Design the wheel that makes a timer's hammer rattle against its bell. One turn of a nylon alarm wheel should give 80 to 90 blows, one for each tooth that passes a rocking lever.

Datum: this wheel's own axis, z = 0 at the rear face of the lever. The lever is nylon, 1 mm thick, and pivots 11.5 mm away. Its two pallets reach in to radius 7.55 and stand 75 degrees apart as seen from here.

The alarm wheel's axis is 17.1 mm away. It has 50 teeth of module 0.6, a 20-degree pressure angle, shifted inwards by half a module, at z = −6.2 to −3.65. It delivers up to 5 N mm.

The bearings are 1.08 mm holes in ABS frames, with faces at z = −7.2 and z = 6.3. Another gear passes in front at z = 1.7. The timer may hang or lie on its back. We need 200,000 a year.

Twelve teeth suit the pallets: 75 degrees is then two and a half pitches, so they catch and release in turn. Seven leaves on the pinion give 50/7 × 12 = 86 blows a turn, within the range.

Wheel, pinion and arbor are one moulding. Both mates are nylon, so this one is acetal.

The teeth reach radius 8, which lets the pallets 0.45 mm into them. They narrow from the root at radius 6 to tips about 0.3 mm wide, which leaves room for a pallet to drop in between. The wheel is 1 mm thick, like the lever, and clears the gear in front by 0.7 mm.

The pinion is shifted outwards by half a module, which strengthens leaves that would otherwise be undercut. It runs on from the alarm wheel right up to the striking wheel, 6.2 mm in all, so no thin neck carries the torque. The pivots are 1.0 mm in diameter, with 0.15 mm of end play at each frame and a narrow shoulder at the rear.

The model, in FreeCAD:

```python
"""Striking wheel."""

import math

import FreeCAD as App
import Part
from FreeCAD import Vector

DRAFT = 0.6
FRONT_Z = 26
PIVOT_R, PIVOT_L, ARBOR_R, END_PLAY, LEAD_IN = 0.5, 1.4, 1.1, 0.15, 0.3  # pivots and pallets take silicone oil, which leaves ABS whole
BOSS_Z = 12.5
SHIFT, PRESSURE = 0.5, 20
PINION_FORM = (0.75, 1.55, 0.1)  # addendum, dedendum and backlash, in modules
STAR_LEAVES = 7
FACE = 1
ALARM_Z = 13.5
LOW_Z = 19.7
STAR_TEETH, STAR_R, STAR_ROOT_R = 12, 8, 6  # striking wheel: radii of its tips and roots
ALARM_MODULE = 0.6


def polar(radius, angle):
    return Vector(radius * math.cos(math.radians(angle)), radius * math.sin(math.radians(angle)), 0)


def taper(height):
    return height * math.tan(math.radians(DRAFT))


def gear(teeth, module, start, height):
    """Involute teeth, the first on +x; pinions are shifted out."""
    addendum, dedendum, backlash = PINION_FORM
    pitch, pressure = module * teeth / 2, math.radians(PRESSURE)
    base, root, tip = pitch * math.cos(pressure), pitch + module * (SHIFT - dedendum), pitch + module * (SHIFT + addendum)
    thickness = module * (math.pi / 2 + 2 * SHIFT * math.tan(pressure) - backlash)
    involute = lambda r: math.tan(math.acos(base / r)) - math.acos(base / r)
    flank = [(r, math.degrees(thickness / 2 / pitch + involute(pitch) - involute(r))) for r in (base, (base + tip) / 2, tip)]
    foot, step = flank[0][1], 360 / teeth

    outline = []
    for k in range(teeth):
        middle = k * step
        left, right = ([polar(r, middle + side * a) for r, a in flank] for side in (1, -1))
        root_left = polar(root, middle + foot)
        outline += [
            Part.LineSegment(polar(root, middle - foot), right[0]),
            Part.Arc(*right),
            Part.LineSegment(right[2], left[2]),
            Part.Arc(left[2], left[1], left[0]),
            Part.LineSegment(left[0], root_left),
            Part.Arc(root_left, polar(root, middle + step / 2), polar(root, middle + step - foot)),
        ]
    wire = Part.Wire([curve.toShape() for curve in outline])
    return Part.Face(wire).extrude(Vector(0, 0, height)).translated(Vector(0, 0, start))


def star(height):
    corners = (STAR_ROOT_R, -6), (STAR_R, -1.1), (STAR_R, 1.1), (STAR_ROOT_R, 6)
    points = [polar(r, a + k * 360 / STAR_TEETH) for k in range(STAR_TEETH) for r, a in corners]
    return Part.Face(Part.makePolygon(points + points[:1])).extrude(Vector(0, 0, height))


def arbor(level):
    """Runs from frame to frame, tapering away from z = 0, which lies at level; it stands on a narrow shoulder."""
    rear, front, end = BOSS_Z + END_PLAY - level, FRONT_Z - END_PLAY - level, PIVOT_R - 0.1
    profile = [
        (0, rear - PIVOT_L), (end, rear - PIVOT_L), (PIVOT_R, rear - PIVOT_L + LEAD_IN), (PIVOT_R, rear), (PIVOT_R + 0.25, rear),
        (ARBOR_R - taper(-rear), rear + LEAD_IN), (ARBOR_R, 0), (ARBOR_R - taper(front), front), (PIVOT_R, front),
        (PIVOT_R, front + PIVOT_L - LEAD_IN), (end, front + PIVOT_L), (0, front + PIVOT_L),
    ]
    points = [Vector(r, 0, z) for r, z in profile]
    return Part.Face(Part.makePolygon(points + points[:1])).revolve(Vector(0, 0, 0), Vector(0, 0, 1), 360)


level = LOW_Z
pinion_from = ALARM_Z - LOW_Z
pinion_h = LOW_Z - ALARM_Z

result = (
    arbor(level)
    .fuse(star(FACE))
    .fuse(gear(STAR_LEAVES, ALARM_MODULE, pinion_from, pinion_h))
    .removeSplitter()
)
Part.show(result)
```
